- Keeps two travelling nuts from turning on a limit screw, and lets them go when a fitter sets the hoist's limits.
- Nuts: 32 mm across, with rim notches 2.5 mm wide whose floors lie 12 mm from the screw's axis.
- A flat bracket runs along the screw, its outer face 20 mm from the axis. Its window reaches from 1.5 mm on one side of the notches' middle plane to 3.5 mm on the other, and lengthwise from the first switch's face to the second's.
- Lengthwise datum: the face of the first limit switch. The second switch faces it at 138 mm; the nuts work from 6 to 132 mm. The switches' bodies fill the space beyond their faces.
- M4 threads in the bracket at 41 and 101 mm, 12 mm from the middle plane on the window's wider side.
- Load: thread friction only. 12,000 a year.

One blade has to hold both nuts over their whole travel and come out of the notches without dismantling the limits.

An angle of 2 mm DC01 sheet does this. It is stamped and bent in a progressive die, then zinc plated. One leg is the blade, which passes through the bracket's window; the other lies flat on the bracket's outside, where a screwdriver reaches it. With its two screws loosened, the guide is drawn outward, and the nuts are free once the blade has moved 3.5 mm.

The blade's edge lies 12.5 mm from the axis, 0.5 mm off the notches' floors, and has 0.25 mm on each side. The inside bend, of 2 mm radius, sits in the window's wider side, so the flat leg seats fully.

It is 136 mm long. That covers the nuts' 126 mm and stops 1 mm short of each switch. The screw holes are 4.5 mm, so the blade can settle in line with the notches before it is tightened.

The part in CadQuery (millimetres):

```python
"""Limit guide. Its blade reaches through the bracket into a notch of each nut.

Z runs along the screw's axis, and the first switch's face lies at Z = -311.
"""

import cadquery as cq

LIFT = 4570
PITCH = 22
POCKETS = 4
FEED = 2 * POCKETS * PITCH / 360  # mm of chain a degree
SECOND = dict(module=2, pinion=11, wheel=61)
SECOND_RATIO = SECOND["wheel"] / SECOND["pinion"]
LIMIT_PITCH = 0.75
LIMIT_NUTS_X = (-297, -287)
LIMIT_NUT_D = 32
LIMIT_NUT_T = 8
LIMIT_TRAVEL = LIFT / FEED * SECOND_RATIO * LIMIT_PITCH / 360
LIMIT_BASE, LIMIT_SHEET = LIMIT_NUT_D / 2 + 2, 2  # the bracket's inner face from the screw
GUIDE_TIPS = (LIMIT_NUT_D / 2 - 3.5, 19)
LIMIT_GUIDE_SCREWS = [(12, -210), (12, -270)]
PLUNGER_OUT = 7.4
PLUNGER_PRESS = 1.4
SWITCH_FACES = (LIMIT_NUTS_X[0] - LIMIT_NUT_T - PLUNGER_OUT + PLUNGER_PRESS, LIMIT_NUTS_X[1] + round(LIMIT_TRAVEL) + PLUNGER_OUT - PLUNGER_PRESS)
CLEAR = {3: 3.4, 4: 4.5, 5: 5.5, 6: 6.6, 8: 9}


def round_ends(part, t):
    """Rounds the four corners of a bent strip."""
    return part.edges("%LINE").filter(lambda edge: abs(edge.Length() - t) < 0.001).fillet(1.5 * t)


LIMIT_GUIDE_X = (SWITCH_FACES[0] + 1, SWITCH_FACES[1] - 1)

foot = LIMIT_BASE + 1.5 * LIMIT_SHEET
half = LIMIT_SHEET / 2
bend = 1.5 * LIMIT_SHEET

part = (
    cq.Workplane("XY", origin=(0, 0, LIMIT_GUIDE_X[0]))
    .moveTo(GUIDE_TIPS[0], -half)
    .lineTo(foot - bend, -half)
    .tangentArcPoint((foot + half, bend), relative=False)
    .lineTo(foot + half, GUIDE_TIPS[1])
    .lineTo(foot - half, GUIDE_TIPS[1])
    .lineTo(foot - half, bend)
    .tangentArcPoint((foot - bend, half), relative=False)
    .lineTo(GUIDE_TIPS[0], half)
    .close()
    .extrude(LIMIT_GUIDE_X[1] - LIMIT_GUIDE_X[0])
)
part = round_ends(part, LIMIT_SHEET)

screws = (
    cq.Workplane("YZ", origin=(LIMIT_BASE, 0, 0))
    .pushPoints(LIMIT_GUIDE_SCREWS)
    .circle(CLEAR[4] / 2)
    .extrude(foot + LIMIT_SHEET - LIMIT_BASE)
)

result = part.cut(screws)
```
